One hydraulic toggle clamp locks column, arm and head of a drilling machine. Each machine needs three bodies, so 360 a year. Heights are from the flat seat on which the body stands.
- A 44 mm plunger pushes straight away from the seat with 22 kN. Its lower end is at 78 mm when clamped.
- Two pairs of 30 mm links, in a stack 40 mm wide, join the plunger to a fixed 12 mm pin at 28 mm. A steel block, 28 x 24 mm, takes the thrust off this pin; its sole, 24 x 24 mm between rounded edges, is 12 mm below the pin's axis.
- A 45 mm piston with a 25 mm rod moves the links' knee by 10 mm, along an axis at 58 mm. Oil at 45 bar acts on either side, through G1/8 fittings.
- The knee's pin, 40 mm long, is pressed in sideways after the links are in place.
- Opposite the cylinder, a limit switch must meet the rod's end.

Guide, pivot and cylinder must keep their places to each other, so I make them in one block. It is milled from continuous-cast iron bar, which needs no pattern and is dense enough for oil.

A window 45 mm wide takes the links and opens toward the switch. The steel block stands on its floor, 16 mm above the seat, and presses on it with 22 kN / (24 x 24 mm) = 38 MPa. That thrust goes straight down into the machine. The plunger's push holds the body on its seat, so two M10 screws in a foot at one side are enough.

The body is 56 mm thick. The cylinder's thinnest wall is 3.75 mm, at the relief before the plug's thread, where 45 bar gives 4.5 x 24.25 / 3.75 = 29 MPa. Above the bore I leave 13.5 mm, because the ports' threads go 10.5 mm deep. A 20 degree cone leads the piston's seal past the rear port. The knee's pin enters through 14 mm side holes.

The model, in FreeCAD:

```python
"""Clamp body."""

import math
import FreeCAD as App
import Part
from FreeCAD import Vector


def grid(us, vs):
    return [(u, v) for u in us for v in vs]


SNUG = 0.012
G_1_8 = 9.73
SEAL_LEAD = 20
CLEAR = {3: 3.4, 4: 4.5, 5: 5.5, 6: 6.6, 8: 9, 10: 11, 12: 13.5, 16: 17.5, 24: 26}
TOGGLE_L = 30
TOGGLE_PIVOT = 28
CLAMP_BORE = 45
PLUNGER_D = 44
TOGGLE_PIN = 12
KNEE_HOLE = 14
CLAMP_PLUG_D = 48
CLAMP_AXIS = TOGGLE_PIVOT + TOGGLE_L
CLAMP_SCREWS, CLAMP_PORTS, CLAMP_PORT_Z = grid([-44], (-15, 15)), grid((43, 66), [0]), 94
CLAMP_WINDOW, HOLDER_SCREWS = (22.5, 16, 100, 8.5), grid([0], (-25.25, 25.25))  # window: half its width, floor, roof, radius
ALONG_PISTON = App.Placement(Vector(0, 0, CLAMP_AXIS), App.Rotation(Vector(0, 1, 0), 90))
WAYS = {"X": Vector(1, 0, 0), "Y": Vector(0, 1, 0), "Z": Vector(0, 0, 1)}


def across(axis, at, u, v):
    """A point on the plane square to an axis. Its coordinates are y, z for X; x, z for Y; x, y for Z."""
    return {"X": Vector(at, u, v), "Y": Vector(u, at, v), "Z": Vector(u, v, at)}[axis]


def holes(d, axis, start, end, at=((0, 0),)):
    return [Part.makeCylinder(d / 2, end - start, across(axis, start, u, v), WAYS[axis]) for u, v in at]


def bored(start, *steps):
    """The cylinders of a bore along z from (diameter, end) steps."""
    cylinders = []
    for d, end in steps:
        cylinders.append(Part.makeCylinder(d / 2, end - start, Vector(0, 0, start)))
        start = end
    return cylinders


def seal_lead(d, length, z, relief):
    """The cone that leads an O-ring into a bore, at the floor of a relief."""
    mouth = d / 2 + length * math.tan(math.radians(SEAL_LEAD))
    return [
        Part.makeCone(d / 2, mouth, length, Vector(0, 0, z - relief - length)),
        Part.makeCylinder(mouth, relief, Vector(0, 0, z - relief)),
    ]


def make_clamp_body():
    half, floor, roof, radius = CLAMP_WINDOW

    corners = [(-58, 0), (30, 0), (30, 30), (86, 30), (86, CLAMP_PORT_Z), (30, CLAMP_PORT_Z), (30, 120), (-30, 120), (-30, floor), (-58, floor)]
    profile = Part.makePolygon([across("Y", -28, x, z) for x, z in corners + corners[:1]])
    body = Part.Face(profile).extrude(Vector(0, 56, 0))

    window = Part.makeBox(54, 2 * half, roof - floor, Vector(-30, -half, floor))
    window = window.makeFillet(radius, [e for e in window.Edges if e.BoundBox.XLength > 1])

    bore = bored(20, (25, 33), (29.2, 36.4), (25, 40), (CLAMP_BORE, 71), (CLAMP_PLUG_D + 0.5, 75), (CLAMP_PLUG_D, 86))
    bore += seal_lead(CLAMP_BORE, 2.5, 71, 6)  # the rear port opens into the relief
    bore = bore[0].multiFuse(bore[1:]).removeSplitter()

    cuts = [window]
    cuts += holes(PLUNGER_D, "Z", 72, 120)
    cuts.append(bore.transformed(ALONG_PISTON.toMatrix()))
    cuts += holes(TOGGLE_PIN - 2 * SNUG, "Y", -28, 28, [(0, TOGGLE_PIVOT)])
    cuts += holes(KNEE_HOLE, "Y", -28, 28, [(0, CLAMP_AXIS)])  # the knee pin is pressed in through it
    cuts += holes(G_1_8, "Z", CLAMP_PORT_Z - 10.5, CLAMP_PORT_Z, CLAMP_PORTS)
    cuts += holes(3.5, "Z", CLAMP_AXIS, CLAMP_PORT_Z, CLAMP_PORTS)
    cuts += holes(CLEAR[10], "Z", 0, floor, CLAMP_SCREWS)
    cuts += holes(4, "X", -30, -19, [(y, CLAMP_AXIS) for _, y in HOLDER_SCREWS])
    for tool in cuts:
        body = body.cut(tool)
    return body.removeSplitter()


result = make_clamp_body()
Part.show(result)
```
